- Two of these carry each bay door of a boat and turn it through 90°.
- Datum: the hinge axis, door shut; "in" is toward the centreline.
- Hinge pin: 20 mm, must turn with this part.
- Door frame: a 22.2 mm square bar, its underside 355 mm in and 151 mm up.
- Actuator: rear pin 399 mm straight below the hinge; 318 mm between pins with the door shut, 468 mm wide open; 12 mm front pin; 2,000 N.
- Bay rim: its inner edge is up to 51 mm in, from 162 to 177 mm up. The part must pass inside it with the door open.
- Door load on each: 190 N at 320 mm in when shut; 97 N·m wide open in wind.
- Salt air and sun.
- 40 a year.

The actuator fixes the crank. With 399 mm between pivots, lengths of 318 and 468 mm lie 90° apart only for a 106 mm crank that points 35° inboard of straight down. Crank and arm are one plate, with a solid web between them.

The arm's middle line first dips to 103 mm below the hinge, and its lower edge to 119 mm; then the arm climbs to the bar. With the door open, that dip stands upright and passes the rim's edge by about 14 mm. A straight arm would strike it.

If the door jams where the lever is longest, the actuator gives 2,000 N x 106 mm = 212 N·m. In the arm's 30 x 19.05 mm section that is 212,000 / 2,858 = 74 MPa, well within 6061-T6, which also welds to the bar. Beside the weld it softens to a yield of about 105 MPa. A door held at its free edge, 579 mm in, bends the arm there by 212 x 224 / 579 = 82 N·m; on the bar's 22.2 mm width that is 82,000 / 1,565 = 52 MPa, so the joint holds too.

Laser cutting gives the outline, and both pin holes are reamed in one jig so that their distance holds. A tapped M6 hole in the 52 mm hub takes a set screw that locks the pin.

CAD program (FreeCAD, mm):

```python
"""Gooseneck, drawn flat with the port door shut.

x points outboard from the boat's centreline and y points up; the hinge axis is at (583, 1138), and the plate's middle at z = 0.
"""

import math
import FreeCAD as App
import Part
from FreeCAD import Vector

HINGE_X, HINGE_Z = 583, 1138
GOOSENECK_T, GOOSENECK_DEPTH, GOOSENECK_HUB = 19.05, 30, 26
GOOSENECK = ((HINGE_X, HINGE_Z), (490, 1108), (435, 1060), (385, 1035), (320, 1050), (228, 1155))
CRANK, CRANK_ANGLE, CRANK_EYE = 106, 235, 18  # the actuator meets one end switch with the door shut, and the other with it wide open
LOOP = ((120, 1355), (158, 1311), (344, 1311), (416, 1362))  # outer corners of the door frame; the bar lies under the lower two, and so they give its top
BAR = 22.225
BAR_X, BAR_TOP = GOOSENECK[-1][0], LOOP[1][1]
HINGE_PIN = 20
SET_SCREW, SET_SCREW_ANGLE = (6, 12), 289  # locks the pin in the gooseneck's hub
EYE_PIN = 12


def polygon(points):
    points = [Vector(*p) for p in points]
    return Part.Face(Part.makePolygon(points + points[:1]))


def mitred(points, width):
    """A band of that width along a broken line."""
    points = [Vector(*p) for p in points]
    lefts = [Vector(0, 0, 1).cross(b - a).normalize() for a, b in zip(points, points[1:])]
    steps = [(a + b) * (width / 2 / (1 + a.dot(b))) for a, b in zip([lefts[0], *lefts], [*lefts, lefts[-1]])]
    return polygon([*(p + s for p, s in zip(points, steps)), *(p - s for p, s in zip(points[::-1], steps[::-1]))])


CRANK_PIN = (HINGE_X + CRANK * math.cos(math.radians(CRANK_ANGLE)), HINGE_Z + CRANK * math.sin(math.radians(CRANK_ANGLE)))
SET_SCREW_WAY = Vector(math.cos(math.radians(SET_SCREW_ANGLE)), math.sin(math.radians(SET_SCREW_ANGLE)), 0)


def make_gooseneck():
    profiles = [mitred([*GOOSENECK, (BAR_X, BAR_TOP - BAR)], GOOSENECK_DEPTH)]
    profiles += [mitred([corner, CRANK_PIN], GOOSENECK_DEPTH) for corner in GOOSENECK[:2]]
    profiles.append(polygon([*GOOSENECK[:2], CRANK_PIN]))
    pieces = [p.translated(Vector(0, 0, -GOOSENECK_T / 2)).extrude(Vector(0, 0, GOOSENECK_T)) for p in profiles]
    for at, r in ((GOOSENECK[0], GOOSENECK_HUB), (CRANK_PIN, CRANK_EYE)):
        pieces.append(Part.makeCylinder(r, GOOSENECK_T, Vector(*at, -GOOSENECK_T / 2)))
    arm = pieces[0].multiFuse(pieces[1:]).removeSplitter()

    for at, d in ((GOOSENECK[0], HINGE_PIN), (CRANK_PIN, EYE_PIN)):
        arm = arm.cut(Part.makeCylinder(d / 2, 2 * GOOSENECK_T, Vector(*at, -GOOSENECK_T)))

    # the set screw's hole starts 3 outside the hub and ends 1 inside the pin's hole
    start = Vector(*GOOSENECK[0]) + SET_SCREW_WAY * (GOOSENECK_HUB + 3)
    depth = GOOSENECK_HUB - HINGE_PIN / 2 + 1
    return arm.cut(Part.makeCylinder(SET_SCREW[0] / 2, depth + 3, start, SET_SCREW_WAY * -1))


result = make_gooseneck()
Part.show(result)
```
